The last turning part of a robot wrist: tools bolt to its front, and a bevel gear drives it from behind. Distances are back from the tool face.

Tool side: outside register 63 mm; recess 31.5 mm, 6 deep; six M6 on a 50 mm circle; a 6 mm pin on the same circle, 30° from a screw. The fixed bearing cap begins at 13 mm.

Behind it, in order:
- lip seal for a 40 mm shaft, from 13 to 17 mm
- two taper roller bearings of 25 mm bore, at 17.5 to 32.5 and 36.5 to 51.5 mm; a sleeve between their inner rings, ground to length, sets the preload
- M20 × 1 nut, 51.5 to 57.5 mm, which clamps them
- bevel gear with a 14 mm square bore, 58 to 70 mm, held by an M6 screw and washer

Peak loads are 110 N m of bending and 45 N m of twist. 600 a year.

The neighbours want ever smaller diameters toward the back, so this is one turned shaft with a head. Made in one piece, the tool registers run true to the bearings. I use C45, blackened, with the seats ground.

The head is 63 mm across and 12 mm thick, which gives the six M6 threads two diameters of length. They go right through and come out just outside the 40 mm seal track. Since the cap is 1 mm behind, tool screws must not be too long.

The 40 mm track also forms the shoulder for the first bearing. Plain C45, at about 200 HB, is too soft for the seal: its lip would wear a groove. So I have the track induction-hardened to at least 45 HRC and then ground without feed, which leaves no spiral to carry lubricant past the lip. The 2 mm next to the head may stay soft, to keep the heat off the M6 threads: the lip runs nearly 4 mm behind the head. On the 25 mm seat, 110 N m gives 110,000 / 1,534 = 72 MPa, which C45 carries easily.

A groove 18.4 mm across ends the nut's thread, so the nut can press fully on the bearing. The tail is turned to 18 mm and milled to a 14 mm square; the corners left round centre the gear. Its end has an M6 thread, 15 mm deep.

The part in OpenSCAD (millimetres):

```openscad
// Tool flange. The origin is the wrist centre, 85 behind the tool face; z runs forward to that face.

$fn = 96;
eps = 0.01;

FLANGE_L = 85;
PITCH = 1;  // M6
LEAD_IN = 0.5;
SHOULDER_LAND = 0.6;  // what a chamfer leaves of a low shoulder
SLIP = 0.03;  // play of spigots, taken off the shaft

FLANGE_BEARING = [25, 47, 15];  // two 32005, back to back
FLANGE_SEAL = [40, 47, 4];
MITRE = [15, 22, 27];  // front, pitch circle and back of the mitre gears, from the wrist centre
DRIVE_SQUARE = 14;  // DIN 79 square of the tail; its turned corners centre the gear
DRIVE_D = 18;
SHAFT_END = MITRE[0] + 0.5;
END_THREAD = [6, 15];  // diameter, depth
SPINDLE_NUT = [20, 32, 6, 4];  // KM4: thread, outside, width, slots
SPINDLE_RIB = [48.5, 52.5];  // between the cups; the sleeve between the cones is ground to give their preload
SPINDLE_CONES = [SPINDLE_RIB[0] - FLANGE_BEARING[2], SPINDLE_RIB[1] + FLANGE_BEARING[2]];
SPINDLE_THREAD = [SPINDLE_NUT[0], 1, MITRE[2], SPINDLE_CONES[0] - 0.5];
SPINDLE_RELIEF = [18.4, SPINDLE_THREAD[3], SPINDLE_THREAD[3] + 2];
FLANGE_D = 63;
FLANGE_T = 12;
FLANGE_STEPS = [  // diameter, from, to
    [DRIVE_D - SLIP, SHAFT_END, MITRE[2]],
    [SPINDLE_THREAD[0], MITRE[2], SPINDLE_RELIEF[2]],
    [FLANGE_BEARING[0], SPINDLE_RELIEF[2], SPINDLE_CONES[1]],
    [FLANGE_SEAL[0], SPINDLE_CONES[1], FLANGE_L - FLANGE_T],  // seal track: induction-hardened to at least 45 HRC, then ground without feed
    [FLANGE_D, FLANGE_L - FLANGE_T, FLANGE_L],
];

// circle, registers and pin of ISO 9409-1 size 50, with this arm's six M6 in place of four
TOOL_CIRCLE_R = 25;
TOOL_SCREW_D = 6;
TOOL_DOWEL = [6, 8];  // diameter, reamed depth
TOOL_RECESS = [31.5, 6];  // diameter, depth

// Half section of a turned piece from its rising steps, with the outer corners chamfered.
function stepped(steps, edge = 0.5) =
    let (last = len(steps) - 1)
    [
        [0, steps[0][1]],
        for (k = [0 : last])
            let (
                r = steps[k][0] / 2,
                a = steps[k][1],
                b = steps[k][2],
                inner = k == 0 ? 0 : steps[k - 1][0] / 2,
                size = min(edge, r - inner - SHOULDER_LAND)
            )
            each concat(
                [[r - size, a], [r, a + size]],
                k == last ? [[r, b - edge], [r - edge, b]] : [[r, b]]
            ),
        [0, steps[last][2]],
    ];

// A hole down from z = 0, with a drill point below its depth.
module drilled(d, depth, point) {
    rotate_extrude()
        polygon([[0, -depth - point], [d / 2, -depth], [d / 2, eps], [0, eps]]);
}

module turned_body() {
    rotate_extrude()
        difference() {
            polygon(stepped(FLANGE_STEPS));
            translate([SPINDLE_RELIEF[0] / 2, SPINDLE_RELIEF[1]])
                square([SPINDLE_NUT[0] - SPINDLE_RELIEF[0] / 2, SPINDLE_RELIEF[2] - SPINDLE_RELIEF[1]]);
        }
}

// What is milled off a mitre shaft's end.
module square_flats(to) {
    translate([0, 0, SHAFT_END - eps])
        linear_extrude(to - SHAFT_END + eps)
            difference() {
                circle(DRIVE_D);
                square(DRIVE_SQUARE - SLIP, center = true);
            }
}

module recess() {
    r = TOOL_RECESS[0] / 2;
    rotate_extrude()
        polygon([
            [0, -TOOL_RECESS[1]],
            [r, -TOOL_RECESS[1]],
            [r, -LEAD_IN],
            [r + LEAD_IN, 0],
            [r + LEAD_IN, eps],
            [0, eps],
        ]);
}

module screws() {
    for (k = [0 : 5])
        rotate([0, 0, 30 + 60 * k])
            translate([TOOL_CIRCLE_R, 0, -FLANGE_T - eps])
                cylinder(d = TOOL_SCREW_D, h = FLANGE_T + 2 * eps);
}

module dowel() {
    translate([TOOL_CIRCLE_R, 0, 0])
        drilled(TOOL_DOWEL[0], TOOL_DOWEL[1] + 1, 0.3 * (TOOL_DOWEL[0] - 0.15));
}

module end_thread() {
    drill = END_THREAD[0] - PITCH;
    translate([0, 0, SHAFT_END])
        mirror([0, 0, 1]) {
            drilled(drill, END_THREAD[1] + 3 * PITCH, 0.3 * drill);
            translate([0, 0, -END_THREAD[1]])
                cylinder(d = END_THREAD[0], h = END_THREAD[1] + eps);
        }
}

difference() {
    turned_body();
    square_flats(MITRE[2]);
    translate([0, 0, FLANGE_L]) {
        recess();
        screws();
        dowel();
    }
    end_thread();
}
```
